This nut draws a flat gland onto an O-ring port and stays captive on the gland's neck. Positions run from the seal plane, positive toward the neck.

- **Port, negative side:** male 9/16-18 UNF stainless thread, clear for 10 mm.
- **Gland head, 0 to 4.0 mm:** 12.4 mm across. Its back can be loaded between 8.9 and 12.0 mm diameter.
- **Neck:** 8.1 mm, with a 0.4 mm fillet at the head, running back to a hexagon at 20.6 mm. It is butt-welded at 15.0 mm, with the nut already on.

Slid back against that hexagon, the nut must leave the gland face at least 3 mm proud. Made up, it carries 5.1 kN. Gas leaking at the seal plane must reach a sniffer outside. The joint is opened many times in a clean gas room where grease is not allowed. Everything stays inside a 22 mm circle. Yearly need: 3,000.

Slide and load settle this nut. With 20.6 mm to the hexagon and 3 mm to stay proud, it may be 17.6 mm long; I make it 16.8 mm.

It is turned from cold-drawn 316 hexagon, 17.46 mm across flats and 20.0 mm over the corners. The shoulder is 13.5 mm from the mouth, so the seal lies 9.5 mm deep when made up. The 8.7 mm hole runs freely on the neck, yet catches the 12.4 mm head.

The thread is 7.6 mm long. Behind it a 14.5 mm relief, 3.0 mm wide, gives the tool its run-out. Two 2.0 mm ports open into that relief, 9.0 mm from the mouth, so they span the seal plane and miss the thread. The wall there is 1.48 mm at the flats, and 5.1 kN gives about 55 MPa.

Silver plating inside stops stainless galling on stainless without grease.

The part in CadQuery (millimetres):

```python
"""Face nut, its mouth at z = 0 and the neck toward +Z. Made up, the seal plane is at z = 9.5."""

from math import cos, radians, tan
import cadquery as cq

EDGE, COLLAR_EDGE = 0.2, 0.4
NUT_CONE = 30
CORNER_R = 0.5  # of cold-drawn hexagon bar
FACE_AF, FACE_LEN, FACE_HEX = 17.46, 16.8, 13.9
FACE_COLLAR = 17.2
FACE_THREAD = 14.29
FACE_MINOR = 12.9
FACE_MOUTH = 15.0
FACE_THREAD_LEN = 7.6
FACE_RELIEF_D, FACE_RELIEF_LEN = 14.5, 3.0
FACE_DEPTH = 13.5  # to the shoulder that draws the gland
FACE_HOLE = 8.7  # slides over the weld
PORT_D, PORT_AT = 2.0, 9.0  # leak test ports at the made-up seal


def rise(d_large, d_small, angle):
    """Length of a cone between two diameters, at an angle from the end face."""
    return (d_large - d_small) / 2 * tan(radians(angle))


def section(*points):
    """Half section about Z through (diameter, z) points."""
    return cq.Workplane("XZ").polyline([(d / 2, z) for d, z in points]).close()


def hexagon(af, length, land_d, angle):
    """Hexagon bar from z = 0, its corners coned down to a round land at each end."""
    over = 1.2 * af
    cone = rise(over, land_d, angle)
    bar = (
        cq.Workplane("XY")
        .polygon(6, af / cos(radians(30)))
        .extrude(length)
        .edges("|Z")
        .fillet(CORNER_R)
    )
    envelope = section((0, 0), (land_d, 0), (over, cone), (over, length - cone),
                       (land_d, length), (0, length)).revolve(360, (0, 0, 0), (0, 1, 0))
    return bar.intersect(envelope)


relief_end = FACE_THREAD_LEN + FACE_RELIEF_LEN
collar = (
    cq.Workplane("XY", origin=(0, 0, FACE_HEX))
    .circle(FACE_COLLAR / 2)
    .extrude(FACE_LEN - FACE_HEX)
    .faces(">Z")
    .edges()
    .chamfer(COLLAR_EDGE)
)
# mouth, thread, relief, flange pocket, neck hole
bore = section(
    (0, 0), (FACE_MOUTH, 0), (FACE_THREAD, rise(FACE_MOUTH, FACE_THREAD, 45)),
    (FACE_THREAD, FACE_THREAD_LEN), (FACE_RELIEF_D, FACE_THREAD_LEN),
    (FACE_RELIEF_D, relief_end), (FACE_MINOR, relief_end), (FACE_MINOR, FACE_DEPTH),
    (FACE_HOLE + 2 * EDGE, FACE_DEPTH), (FACE_HOLE, FACE_DEPTH + EDGE),
    (FACE_HOLE, FACE_LEN - EDGE), (FACE_HOLE + 2 * EDGE, FACE_LEN), (0, FACE_LEN),
).revolve(360, (0, 0, 0), (0, 1, 0))
ports = cq.Workplane("XZ").center(0, PORT_AT).circle(PORT_D / 2).extrude(FACE_AF, both=True)

result = hexagon(FACE_AF, FACE_HEX, FACE_COLLAR, NUT_CONE).union(collar).cut(bore).cut(ports)
```
